Hydraulic oil at up to 35 bar enters a sheet-steel box here. The front wall is 2 mm thick with an 18 mm hole. From outside comes an elbow with a G1/8 stud 8 mm long, which seals on the face round the thread. Inside, a pipe ends in an eye 17 mm across, held by a banjo bolt that also needs 8 mm of G1/8 thread and seals on a flat face. Tightening either fitting must not twist or buckle the wall. Thirty boxes a year are welded and then painted, and coolant splashes the outside.

Two fittings meet from opposite sides, so one thread right through serves both. At 22 mm long, the boss gives each its 8 mm and leaves 6 between the ends, through which the oil passes.

A neck of 17.8 mm, 2 mm long, fills the hole and ends flush with the wall's outside, where the elbow seals. Behind the wall the boss grows to 24 mm. That shoulder, 3 mm wide, rests on the sheet, sets the boss square for welding and spreads the tightening torque. The 24 mm end also gives the 17 mm eye a full seat.

The wall round the thread is 4 mm at its thinnest, and 35 bar stresses it, as a thick tube, with only 3.5 x (17.8² + 9.73²) / (17.8² - 9.73²) = 6.5 N/mm² at the bore.

It is S235, to weld to the sheet: turned, tapped, parted off, and faced where the eye seals.

The part in CadQuery (millimetres):

```python
"""Inlet boss."""

import cadquery as cq

G18 = 9.73  # ISO 228 G1/8

SHEET = 2
INLET_BOSS = 22

boss = (
    cq.Workplane("XY")
    .circle(17.8 / 2)
    .extrude(SHEET)
    .faces(">Z")
    .workplane()
    .circle(24 / 2)
    .extrude(INLET_BOSS - SHEET)
    .faces("<Z or >Z")
    .edges()
    .chamfer(0.3)
    .faces(">Z")
    .workplane()
    .hole(G18)
)

result = boss
```
